Motors leave the works with their power receptacle open, and it has to be guarded until the machine's plug goes on. Heights are in mm down from the receptacle's mouth.

- The threaded shell is 34.9 across and runs down to 19.
- A flange, 41.3 square, lies from 19 to 22, with four screw heads on it. The motor's casting begins at 23.2.
- Another connector's cover begins 28.6 from this receptacle's centre on one side.
- Dust, drips and knocks in transport and storage. It must not fall off when the motor is handled, yet come off by hand without tools.
- The thread must not be damaged.
- 5,000 a year, as cheap as possible.

It is used once, so it should be one moulding that simply pushes on. LDPE is soft, cheap and kind to threads.

Two walls share the work. An inner sleeve, 34.5 in bore and 9 long, is 0.4 smaller than the thread and stretches by about 1%, enough to hold on by friction and still pull off by hand. It opens by 0.2 towards its mouth, which helps it start.

Round it stands a square box with 1.2 walls, 42.5 inside and 44.9 outside. It reaches down past the flange with 0.6 at each side, so it covers the screw heads too and takes the knocks. It ends at 22.8, just above the casting, so the sleeve can go fully home. From the centre it takes 22.5 of the 28.6 available.

The box tapers by 1° towards its closed end for the mould, and the whole part draws straight from an open rim.

The part in build123d (millimetres):

```python
"""Power cover."""

from build123d import *

POWER_SHELL = (41.3, 31.75, 34.9, 31)  # MS3102A22, 1 3/8-18 UNEF
COVER_H, COVER_WALL, COVER_ROOM = 24, 1.2, 0.6
COVER_SLEEVE, SLEEVE_WALL, COVER_GRIP = 9, 1.1, 0.4


def half_section(points):
    """A closed outline of (radius, z) points, to be revolved about z."""
    with BuildSketch(Plane.XZ) as section:
        with BuildLine():
            Polyline(*points, close=True)
        make_face()
    return section.sketch


shell = POWER_SHELL

flange, _, thread, _ = shell
inside, bore = flange + 2 * COVER_ROOM, (thread - COVER_GRIP) / 2
with BuildPart() as cover:
    with BuildSketch(Plane.XY.offset(COVER_WALL - COVER_H)):
        RectangleRounded(inside + 2 * COVER_WALL, inside + 2 * COVER_WALL, 2.5)
    extrude(amount=COVER_H, taper=1)
    fillet(cover.edges().group_by(Axis.Z)[-1], 1)
    with BuildSketch(Plane.XY.offset(COVER_WALL - COVER_H)):
        RectangleRounded(inside, inside, 1.3)
    extrude(amount=COVER_H - COVER_WALL, taper=1, mode=Mode.SUBTRACT)
    revolve(half_section([(bore, 0), (bore + 0.1, -COVER_SLEEVE), (bore + SLEEVE_WALL - 0.1, -COVER_SLEEVE), (bore + SLEEVE_WALL, 0)]), Axis.Z)
    fillet(cover.edges().filter_by_position(Axis.Z, -0.01, 0.01), COVER_WALL / 4)

result = cover.part
```
